Background: a beach drone's landing gear is made of 10 mm tubes, and we have no welders. This fitting joins a leg to a skid, and the same piece should serve all four corners.
- Skid: 10 mm tube that runs straight through and ends 11 mm past the point where the two axes meet.
- Leg: 10 mm tube whose axis leans 16.7 degrees from square, toward the skid's middle. Its end stops 7.5 mm from the skid's axis.
- Spring pins, 2 x 12 mm, square to the plane of both tubes: one through the skid, 5 mm from the crossing toward its middle, and one through the leg, 18 mm up.
- The skid's axis runs 7 mm above the ground, and the fitting must stay clear of it.
- A hard landing puts 47 N through the leg.
- Salt water, sand, sun. 12,000 a year.

At 12,000 a year a mould pays, and PA6-GF30 is stiff and doesn't corrode. The fitting is two barrels. The skid's is 13.6 mm across and 22 mm long, which leaves 0.2 mm under it to the ground. The leg's is 13 mm across and reaches 29 mm from the skid's axis.

The leg's socket is 21.5 mm deep, with 0.6 degrees of draft so that its core pulls. It starts at 10.15 mm, where the leg ends, and has a lead-in at the mouth. Adhesive fills the play toward the mouth. The plastic between the leg's end and the skid's bore thins to 0.7 mm at one edge; in a landing the skid's tube backs it.

A drill gives the skid's bore an even 10.1 mm. Moulded solid, though, the skid's barrel would be 13.6 mm of nylon, which sinks, forms voids and cools slowly. So this barrel has a core too, 9.6 mm across at its thick end and with 0.6 degrees of draft: that leaves walls of 2 to 2.2 mm, and at least 0.25 mm a side for the drill. The core's thick end is at the skid's end, away from the thin plastic under the leg. The two 2 mm pin holes are drilled as well. The piece is symmetrical about the plane of the tubes, so it fits every corner.

CAD program (CadQuery, mm):

```python
"""Skid tee."""

import math
import cadquery as cq

RIB_DRAFT = 0.6
ARM_ANGLE = 45
SOCKET_D = 10.1
LEG_SPLAY = 24
SOCKET_OUT = 13.4
SOCKET_FLOOR_D = 10.15
LEG_FOOT_GAP = 7.5
TEE_D, TEE_LENGTH, TEE_SOCKET = 13.6, 22, 29
TEE_PIN, TEE_PIN_X, TEE_PIN_UP = (2, 12), -5, 18  # two spring pins in each tee place and clock it on its skid and its leg
LEAD_IN = 0.5


def sin(a):
    return math.sin(math.radians(a))


def cos(a):
    return math.cos(math.radians(a))


def tan(a):
    return math.tan(math.radians(a))


def post(d, tip, root, draft):
    """A pin along y for a hole, that is d across at its tip and widens toward its root."""
    root_r = d / 2 + (root - tip) * tan(draft)
    return (
        cq.Workplane("XY")
        .polyline([(0, tip), (d / 2, tip), (root_r, root), (0, root)])
        .close()
        .revolve(360, (0, 0, 0), (0, 1, 0))
    )


TEE_LEAN = math.degrees(math.asin(sin(LEG_SPLAY) * sin(ARM_ANGLE)))  # of the leg toward the skid's middle
TEE_PINS = [(TEE_PIN_X, 0), (-TEE_PIN_UP * sin(TEE_LEAN), TEE_PIN_UP * cos(TEE_LEAN))]


def tee_socket():
    return (
        post(SOCKET_FLOOR_D, LEG_FOOT_GAP, TEE_SOCKET, RIB_DRAFT)
        .union(post(SOCKET_FLOOR_D, TEE_SOCKET - LEAD_IN - 0.2, TEE_SOCKET, 45))
        .rotate((0, 0, 0), (0, 0, 1), TEE_LEAN)
    )


def skid_tee():
    """The skid runs along x."""
    leg = (
        cq.Workplane("XZ")
        .circle((SOCKET_OUT - 0.4) / 2)
        .extrude(-TEE_SOCKET)
        .rotate((0, 0, 0), (0, 0, 1), TEE_LEAN)
    )
    bore = cq.Workplane("YZ").circle(SOCKET_D / 2).extrude(TEE_LENGTH, both=True)
    pins = cq.Workplane("XY").pushPoints(TEE_PINS).circle(TEE_PIN[0] / 2).extrude(TEE_D, both=True)
    return (
        cq.Workplane("YZ")
        .circle(TEE_D / 2)
        .extrude(TEE_LENGTH / 2, both=True)
        .union(leg)
        .cut(tee_socket())
        .cut(bore)
        .cut(pins)
    )


result = skid_tee()
```
